Please design the plate that closes the rear of a conveyor bed and takes the pull of the conveyor's tensioning studs. Datum: middle of the bed's width at deck height, z up.

The bed behind it is 456 wide and 206 deep. Its two conveyor walls, 3 mm thick, end against the plate at x = ±134 to ±137. Between them, chains and rollers turn round a shaft at z = -46.6 and reach down to z = -88. They must be open to hand from the end once the guard is off.

Two M8 studs from that shaft pass through at x = ±154, z = -46.6, with nuts and 16 mm washers outside. At the drive's full torque each pulls inward with 145 N.

The guard is held by M4 screws at (±149, -81) and (±82, -115), driven from outside; nobody can hold a nut behind. We need 300 a year.

The plate has to be stiff where the studs pull and open where the rollers turn. A flat blank does both: 2 mm S235, laser-cut, welded across the ends of the bed and powder coated with it.

A notch 264 mm wide and 88 mm deep opens the whole turn of the conveyor. It stops just short of the walls, so these still meet solid plate along their full height. All corners have 4 mm radii.

The stud holes are 9 mm, 17 mm from the wall's near face. If a strip 50 mm wide carried the pull alone from that weld, it would see 145 × 17 / 33 mm³ = 75 MPa, well under S235's yield. No doubler is needed.

The four guard holes are 5.4 mm, for self-clinching M4 nuts pressed in from inside, so the guard comes off with a screwdriver.

The model, in OpenSCAD:

```openscad
// Rear bed end. The take-up bolts come out through it

$fn = 96;

FRAME = 2;
CLEAR_M8 = 9;  // clearance hole
CLINCH_M4 = 5.4;  // self-clinching nut: hole
WIDTH = 456;
BED_H = 206;
CHANNEL_X = 132;
NOTCH = 88;
EAR_SCREW = [149, -81];
TAB_SCREW = [82, -115];
GUARD_SCREWS = [for (p = [EAR_SCREW, TAB_SCREW], s = [-1, 1]) [s * p[0], p[1]]];
CARRIER_PITCH = 12.7;
CARRIER_TEETH = 17;
CHAIN_Z = -12;
PITCH_R = CARRIER_PITCH / 2 / sin(180 / CARRIER_TEETH);
SHAFT_Z = CHAIN_Z - PITCH_R;
TAKE_UP_X = 154;
take_up = true;
eps = 0.01;

module notch() {
    translate([-CHANNEL_X, -NOTCH])
        square([2 * CHANNEL_X, NOTCH + eps]);
}

// Outline with every corner rounded, inner and outer
module outline(r) {
    offset(r = r)
        offset(r = -2 * r)
            offset(delta = r)
                difference() {
                    translate([-WIDTH / 2, -BED_H])
                        square([WIDTH, BED_H]);
                    notch();
                }
}

module end() {
    translate([0, FRAME, 0])
        rotate([90, 0, 0])
            linear_extrude(FRAME)
                difference() {
                    outline(2 * FRAME);
                    for (p = GUARD_SCREWS)
                        translate(p)
                            circle(d = CLINCH_M4);
                    if (take_up)
                        for (x = [-TAKE_UP_X, TAKE_UP_X])
                            translate([x, SHAFT_Z])
                                circle(d = CLEAR_M8);
                }
}

end();
```
